Please design the base of a small tilting table for surface grinders. It stands on a 6 in. wide magnetic chuck, in coolant.

Measure from the hinge axis, at mid-width. A hardened hinge roll, 15.875 mm diameter and 63.5 long, is fixed to the base by three M5 x 16 screws from below, at 0 and ±20; its threads are 8.5 deep. Sleeves of the same diameter turn beside it, out to ±75.7. The table's gauge roll, also 15.875, rests on the base 127 mm ahead when closed, with both axes level. At 60° it is 63.5 ahead, standing on 9 x 35 mm gauge blocks. Closed, the table's flat underside lies 4.8 above the axis and ends 9.5 behind it; that rear edge swings down as the table tilts. Very small angles call for a rise thinner than the thinnest block.

A locking strap pivots on an M6 screw in the right side, 76.2 from the middle, 37.2 ahead of the axis and 11.3 below it, and carries 1.1 kN. Customers fit stops to the front edge with two 1/4-20 screws, 122 apart. 200 a year.

Gauge blocks and a roll bear on this part, so it is 16MnCr5, milled from plate, case-hardened with soft threads, then ground.

The front land is 15.9 mm thick and level with the hinge roll's underside, so both rolls sit at one height. Behind it the base rises 3.2 mm to give the hinge roll a 90° V. The contact lines then lie 0.85 mm inside the V's edges. The step starts 54 mm ahead of the hinge, which leaves room for a 9 mm deep stack at 60°. Pockets beside the V clear the turning sleeves by 0.6 mm, except at their rounded front inner corners. There a piece of the V's flank is left only 0.03 mm from the sleeves, even with the sleeves' ends chamfered 0.5. The pockets' front walls must move 1.5 mm further ahead before the part is made, which gives 0.6 mm there too.

For very small angles the blocks stand in a channel 5.08 deep, open at the front, with a floor 19.05 wide and walls 24.05 apart. Its rear runs out on the grinding wheel's radius, and a groove 0.8 mm deeper along each side keeps blocks out of the corners. The hinge screws' heads sit in counterbores 6.9 deep, clear of the chuck below.

The part in CadQuery (millimetres):

```python
"""Base. The origin is at mid-width on the underside, 66.675 ahead of the hinge axis and 23.8125 below it; y runs to the rear."""

from math import sqrt
import cadquery as cq

INCH = 25.4
M6 = (6, 1, 5)
UNC_QUARTER = (6.35, 1.27, 5.1)  # 1/4-20 UNC, for stop rails
M5_CLEAR = 5.5
M5_CBORE = 9.5
PILOT = 2.5  # a tap drill goes this much deeper than its thread
SIDE = 6 * INCH
CENTRES = 5 * INCH
ROLL_D = 5 / 8 * INCH
SEAT_DEPTH, SEAT_SLOT = INCH / 8, 3  # each roll lies this deep in a ground 90 degree V with a wheel relief
SEAT_W = ROLL_D * (sqrt(2) - 1) + 2 * SEAT_DEPTH
SEAT_RELIEF = 0.6  # where the other half of the hinge turns
ROLL_Y = -SIDE / 2 + ROLL_D
HINGE_Y = ROLL_Y + CENTRES
HINGE_L = 63.5
HINGE_SCREWS = (-20, 0, 20)
ROLL_GRIP = 9
EDGE_TAP = 14
EDGE_HOLE_X, EDGE_CSK = 61, 7.2
RIDGE_Y, BASE_REAR = HINGE_Y + SEAT_W / 2 + SEAT_RELIEF, HINGE_Y + ROLL_D
FRONT_H = 5 / 8 * INCH
BASE_H = FRONT_H + SEAT_DEPTH
HINGE_Z = FRONT_H + ROLL_D / 2
STEP_Y, STEP_BLEND = 12.7, 3
BASE_HOLE_Z = 9.5
CHANNEL_X, CHANNEL_W, CHANNEL_DEPTH = 29.3, 19.05, 0.2 * INCH  # takes 9 x 35 gauge blocks, ISO 3650
CHANNEL_END, WHEEL_R = -30, 3.5 * INCH  # behind its flat floor the channel runs out on the wheel's radius
GROOVE_W, GROOVE_DEPTH = 2.5, 0.8
PIVOT_Y = 29.5
PIVOT_Z = 12.5


def tapped(part, plane, points, thread, depth, countersink=None):
    """A blind tapped hole at each point of a workplane."""
    places = part.copyWorkplane(plane).pushPoints(points)
    if countersink:
        part = places.cskHole(thread[0], countersink, 90, depth)
    else:
        part = places.hole(thread[0], depth)
    return part.copyWorkplane(plane).pushPoints(points).hole(thread[2], depth + PILOT)


def vee_seat():  # about a roll's axis: both flanks are tangent to the roll
    axis = cq.Workplane("YZ", origin=(0, HINGE_Y, HINGE_Z))
    vee = axis.polygon(4, ROLL_D * sqrt(2)).extrude(SIDE / 2, both=True)
    slot = axis.rect(SEAT_SLOT, ROLL_D * sqrt(2)).extrude(SIDE / 2, both=True)
    return vee.union(slot)


def sleeve_rooms():  # on both sides of the base's hinge seat
    x = HINGE_L / 2 - SEAT_RELIEF + 50 / 2
    y = HINGE_Y - SEAT_W / 2 - SEAT_RELIEF + 28 / 2
    return (
        cq.Workplane("XY", origin=(0, 0, FRONT_H - SEAT_RELIEF))
        .pushPoints([(-x, y), (x, y)])
        .rect(50, 28)
        .extrude(BASE_H)
        .edges("|Z")
        .fillet(3.5)
    )


base = (
    cq.Workplane("YZ")
    .polyline([
        (-SIDE / 2, 0), (BASE_REAR, 0), (BASE_REAR, FRONT_H), (RIDGE_Y + SEAT_DEPTH, FRONT_H), (RIDGE_Y, BASE_H),
        (STEP_Y + SEAT_DEPTH, BASE_H), (STEP_Y, FRONT_H), (-SIDE / 2, FRONT_H),
    ])
    .close()
    .extrude(SIDE / 2, both=True)
    .edges(cq.selectors.NearestToPointSelector((0, STEP_Y, FRONT_H)))
    .fillet(STEP_BLEND)
    .cut(vee_seat())
    .cut(sleeve_rooms())
)

# Gauge channel and its two relief grooves
beside = (CHANNEL_W + GROOVE_W) / 2
for x, width, deeper in (0, CHANNEL_W, 0), (-beside, GROOVE_W, GROOVE_DEPTH), (beside, GROOVE_W, GROOVE_DEPTH):
    wheel_d = 2 * (WHEEL_R + deeper)
    base = base.cut(
        cq.Workplane("YZ", origin=(CHANNEL_X + x, CHANNEL_END - SIDE / 2, FRONT_H - CHANNEL_DEPTH + WHEEL_R))
        .slot2D(SIDE + wheel_d, wheel_d)
        .extrude(width / 2, both=True)
    )

base = (
    base.faces("<Z")
    .workplane(origin=(0, HINGE_Y, 0))
    .pushPoints([(x, 0) for x in HINGE_SCREWS])
    .cboreHole(M5_CLEAR, M5_CBORE, FRONT_H - ROLL_GRIP)
)

front = cq.Workplane("XZ", origin=(0, -SIDE / 2, BASE_HOLE_Z))
base = tapped(base, front, [(-EDGE_HOLE_X, 0), (EDGE_HOLE_X, 0)], UNC_QUARTER, EDGE_TAP, EDGE_CSK)

right = cq.Workplane("YZ", origin=(SIDE / 2, PIVOT_Y, PIVOT_Z))
base = tapped(base, right, [(0, 0)], M6, EDGE_TAP)

result = base
```
